- Closes the recess over a pivot bearing on the outside of a robot arm's link.
- The recess is round, 20 mm across and 1.7 deep. In its floor is a hole, 8.6 across, with the bearing below; nothing may reach into it.
- The link's face round the recess is in plain view, and pupils will pick at the edge.
- No load and no motion against the link. It is not removed in service.
- Dry rooms. 3,000 a year.

This is a cover to be seen and not taken off, so it needs no clip: a plain ABS disc, moulded and glued to the ring of floor round the bearing's hole. Its underside is flat, so nothing reaches the bearing.

The foot is 19.8 mm across, which leaves 0.1 mm all round to centre it. Above 0.9 mm it steps in to 18.6 mm. That makes an even groove beside the recess's wall, which hides small errors of fit better than a tight joint would.

At 2 mm high the cap stands 0.3 mm proud, with its top edge rounded by 0.6 mm, so a fingernail finds little to lift.

A flat on one side of the foot leaves 0.65 mm to the recess's wall, room for the stub of the mould's gate. It cuts only the wider foot, so the visible disc stays round.

The part in CadQuery (millimetres):

```python
"""Joint cap 20."""

import cadquery as cq

CAP_GATE = 0.65  # from the wall of a joint cap's recess to the flat that takes its gate
d = 20

cap = (
    cq.Workplane("XY")
    .circle(d / 2 - 0.1)
    .extrude(0.9)
    .faces(">Z")
    .workplane()
    .circle(d / 2 - 0.7)
    .extrude(2 - 0.9)
    .faces(">Z")
    .edges()
    .fillet(0.6)
)
gate = cq.Workplane("XY").box(d, 2 * d, 2, centered=(False, True, False)).translate((d / 2 - CAP_GATE, 0, 0))

result = cap.cut(gate)
```
